This bolt draws the two lugs of a hinged pipe clamp together and swings aside to open it. All distances are from the centre of its pivot pin.

- Pivot: a 2.45 mm pin across a slot 5.3 mm wide, whose floor is 5.3 mm away.
- The bolt also drops sideways into a 5.3 mm fork in the other lug.
- A washer, 1 mm thick with a 5.3 mm bore, seats 30.6 mm away when the nut takes over and 20.1 mm away on a tight joint. It must first lift 0.4 mm over a nib.
- The nut is M5 x 0.8 with 8 mm of thread. At least 4 mm must engage at the start.
- On a tight joint the tip must stay below the nut's wings, which end 39.3 mm away.
- Tension: 2 kN at most.
- Room air, no rust; 50,000 a year.

The start of tightening sets the length: 30.6 + 0.4 + 1 mm to the nut, then at least 4 mm of thread and a 0.6 mm tip chamfer. The bolt is 37 mm long from its pivot, which engages 4.4 mm and keeps the tip below the wings.

Heading a ball on the wire and trimming it flat makes the eye without welding or much waste. The eye is 8 mm across and 5 mm thick, so it turns in the slot with 0.3 mm of side play. Its 2.6 mm hole is drilled. An R1 fillet joins it to the shank.

The shank is 4.42 mm, the blank size from which M5 is rolled with room for nickel plating. The thread covers the last 28 mm and ends clear of the eye.

At 2 kN the thread carries 2,000 / 14.2 = 141 MPa, and the eye beside its hole about 83 MPa. Hardened 23MnB4 takes both easily.

The model, in CadQuery:

```python
"""Swing bolt."""

import cadquery as cq

PIVOT_HOLE_D = 2.6  # in the eye
THREAD_D = 5
BOLT_L, TIP_CHAMFER = 37, 0.6  # from the middle of the eye
CUP_D, CUP_DEPTH = 3, 0.4  # the hollow in the tip
THREAD_L, SHANK_D = 28, 4.42  # it rolls to the middle of 6g, with room for the nickel
EYE_D, EYE_W, NECK_R = 8, 5, 1

bolt = (
    cq.Workplane("XY")
    .sphere(EYE_D / 2)
    .union(cq.Workplane("XY").circle(SHANK_D / 2).extrude(BOLT_L - THREAD_L))
    .faces("%CYLINDER")
    .edges("<Z")
    .fillet(NECK_R)
    .intersect(cq.Workplane("XY").box(2 * EYE_D, EYE_W, BOLT_L))
    .cut(cq.Workplane("XZ").circle(PIVOT_HOLE_D / 2).extrude(EYE_W, both=True))
)

thread = (
    cq.Workplane("XY", origin=(0, 0, BOLT_L - THREAD_L))
    .circle(THREAD_D / 2)
    .extrude(THREAD_L)
    .faces(">Z")
    .edges()
    .chamfer(TIP_CHAMFER)
)
cup = cq.Solid.makeCone(CUP_D / 4, CUP_D / 2, CUP_DEPTH, pnt=cq.Vector(0, 0, BOLT_L - CUP_DEPTH))

result = bolt.union(thread).cut(cq.Workplane(obj=cup))
```
